A driverless field robot carries its front tools in two level sockets, and this part is one of them: it takes a 50.8 mm square SAE J684 shank, held by a level 15.9 mm cross pin 63.5 mm behind the mouth. Measured back from the mouth, a 20 mm long collar with a 63.5 mm square opening is welded round it at 0, a drive outrigger 50.8 mm wide and 63.5 mm high is welded to its outer side, centred at 115 mm, and it ends on the face of a steel cross member 63.5 mm high, at 344.6 mm, flush above and below; a sheet steel floor is welded on its top from 34 mm back. If one end of a toolbar catches, this socket alone may take 3,000 N along its length, in mud and rain; we need 40 a year.

The part has to guide a standard shank and join a welded steel frame, so I use a length of S355 receiver tube, sawn square, drilled in a jig and powder-coated with the frame. The tube is 63.5 mm square, which fits the collar and lies flush with the cross member. Its 5.6 mm wall leaves an opening of 52.3 mm, so the shank has 1.5 mm of play and still slides in when muddy.

The length is 344.6 mm, from mouth to cross member. One 16.5 mm hole goes through both side walls, 63.5 mm from the mouth, and leaves the 15.9 mm pin 0.6 mm of play. With the full 3,000 N on the pin, the bearing pressure is 3,000 / (2 x 5.6 x 15.9) = 17 MPa, so the holes need no bushes. The rest of the tube stays plain, for the welds of outrigger, floor and collar.

The part in CadQuery (millimetres):

```python
"""Front receiver."""

import cadquery as cq

TUBE = 50.8
RAIL_H = 63.5
RECEIVER = (RAIL_H, RAIL_H, 5.6, 9)  # SAE J684 2 inch receiver, opening 52.3
CROSS_X = (-430, -50, 330)
FRONT_MOUTH_X = -800
PIN_SETBACK = 63.5
PIN_HOLE = 16.5
FRONT_RECEIVER_L = CROSS_X[0] - TUBE / 2 - FRONT_MOUTH_X


def cross_holes(body, d, stations, across=100):
    """Holes right through a tube that lies along z."""
    pins = (
        cq.Workplane("YZ")
        .pushPoints([(0, z) for z in stations])
        .circle(d / 2)
        .extrude(across / 2, both=True)
    )
    return body.cut(pins)


def tube(w, h, wall, r, length):
    outer = cq.Workplane("XY").rect(w, h).extrude(length).edges("|Z").fillet(r)
    inner = (
        cq.Workplane("XY")
        .rect(w - 2 * wall, h - 2 * wall)
        .extrude(length)
        .edges("|Z")
        .fillet(r - wall)
    )
    return outer.cut(inner)


length = FRONT_RECEIVER_L

result = cross_holes(tube(*RECEIVER, length), PIN_HOLE, [PIN_SETBACK])
```
